A robot's laser scanner looks out through a slot round the whole base, and this part forms the slot's dark floor and hides what stands behind the scanner; 600 a year. It lies on a rim whose flat top is the datum for height, about 452 x 692 mm with rounded corners; from the robot's middle (y rearward) the scanner, 52 mm across, rises through it at y -275 and needs 270 degrees free to the front and sides. M4 posts stand at x ±165, y 0 and ±150, and at x ±100, y ±312. Behind the scanner a computer and four supports, within x ±115 and y -180 to 255, rise through the part, and the deck's underside is 29 mm above the datum. It carries no load but dust and drips.

A large, thin, unloaded cover at this volume suits vacuum-formed black ABS, 3 mm thick, trimmed by router. The floor is 444 x 684 mm, 4 mm inside the rim's edge all round.

The raised middle decides the shape. Its front corners are cut at 45 degrees along lines that start at the scanner's centre, through (78, -197) and (142, -133). The walls thus stay in the blind quarter and leave the full 270 degrees free. Behind that it is 284 mm wide, which goes round the supports.

The walls rise to 24 mm above the datum, 5 mm short of the deck, so the parts can't rub. They lean 8 degrees to leave the mould, with 25 mm corners that keep the sheet from thinning. The top is cut away, so supports and cables pass through. The scanner gets a 56 mm hole, 2 mm clear all round, and the ten posts get 4.5 mm holes.

The model, in CadQuery:

```python
"""Slot liner. z = 0 is the ground under the robot; the rim's flat top, the datum for height, lies at z = 198 (RIM_Z)."""

import math
import cadquery as cq

FLAT = 52  # half width of the straight part of the outline's front and rear
BASE_HALF, BASE_REACH, BASE_FULL = 256, 376, (0.76, 0.73)
RIM_Z = 198
LINER_INSET, LINER_WALL = 34, 3
ISLAND, ISLAND_R, ISLAND_Z, ISLAND_DRAFT = [(78, -197), (142, -133), (142, 277)], 25, 222, 8  # keeps 270 degrees free for the lidar
CLEAR = {3: 3.4, 4: 4.5, 5: 5.5, 6: 6.6, 8: 9}  # clearance holes by screw size
PAN_SCREWS = [(side * 165, y) for side in (1, -1) for y in (-150, 0, 150)]
LINER_SCREWS = PAN_SCREWS + [(side * 100, y) for side in (1, -1) for y in (-312, 312)]
LIDAR_Y = -275
LIDAR_OPENING = 56
CORNER_POINTS = 11


def corner(t):
    """A point of the base outline's corner, from its widest line (t = 0) to its straight part (1)."""
    across, full = BASE_FULL
    poles = [(BASE_HALF, 0), (BASE_HALF, full * BASE_REACH), (FLAT + across * (BASE_HALF - FLAT), BASE_REACH), (FLAT, BASE_REACH)]
    shares = [(1 - t) ** 3, 3 * t * (1 - t) ** 2, 3 * t * t * (1 - t), t ** 3]
    x, y = (sum(w * p[i] for w, p in zip(shares, poles)) for i in (0, 1))
    return cq.Vector(x, y, 0)


def base_outline(inset, z):
    """The base's closed symmetric outline, laid flat at height z and drawn in by inset all round."""
    points = []
    for i in range(CORNER_POINTS):
        t = i / (CORNER_POINTS - 1)
        way = (corner(t + 1e-4) - corner(t - 1e-4)).normalized()
        p = corner(t) - cq.Vector(way.y, -way.x, 0) * inset
        points.append((p.x, p.y))
    turns = list(range(CORNER_POINTS))
    x, y = points[-1]
    return (
        cq.Workplane("XY", origin=(0, 0, z))
        .spline(points, parameters=turns)
        .lineTo(-x, y)
        .spline([(-px, py) for px, py in points[::-1]], parameters=turns)
        .spline([(-px, -py) for px, py in points], parameters=turns)
        .lineTo(x, -y)
        .spline([(px, -py) for px, py in points[::-1]], parameters=turns)
        .close()
    )


def island(wall=0, top=ISLAND_Z):
    """The raised middle of the slot liner, which hides supports and computer."""
    z = RIM_Z + LINER_WALL - wall
    points = ISLAND + [(-x, y) for x, y in ISLAND[::-1]]
    plan = cq.Wire.makePolygon([cq.Vector(x, y, z) for x, y in points], close=True)
    plan = plan.fillet2D(ISLAND_R, plan.Vertices())
    if wall:
        plan = plan.offset2D(-wall * math.tan(math.radians(45 - ISLAND_DRAFT / 2)))[0]
    return cq.Workplane("XY").add(plan).toPending().extrude(top - z, taper=ISLAND_DRAFT)


holes = (
    cq.Workplane("XY", origin=(0, 0, RIM_Z))
    .pushPoints(LINER_SCREWS)
    .circle(CLEAR[4] / 2)
    .extrude(LINER_WALL)
)
lidar_opening = (
    cq.Workplane("XY", origin=(0, LIDAR_Y, RIM_Z))
    .circle(LIDAR_OPENING / 2)
    .extrude(LINER_WALL)
)

result = (
    base_outline(LINER_INSET, RIM_Z)
    .extrude(LINER_WALL)
    .union(island())
    .cut(island(LINER_WALL, ISLAND_Z + 1))
    .cut(lidar_opening)
    .cut(holes)
)
```
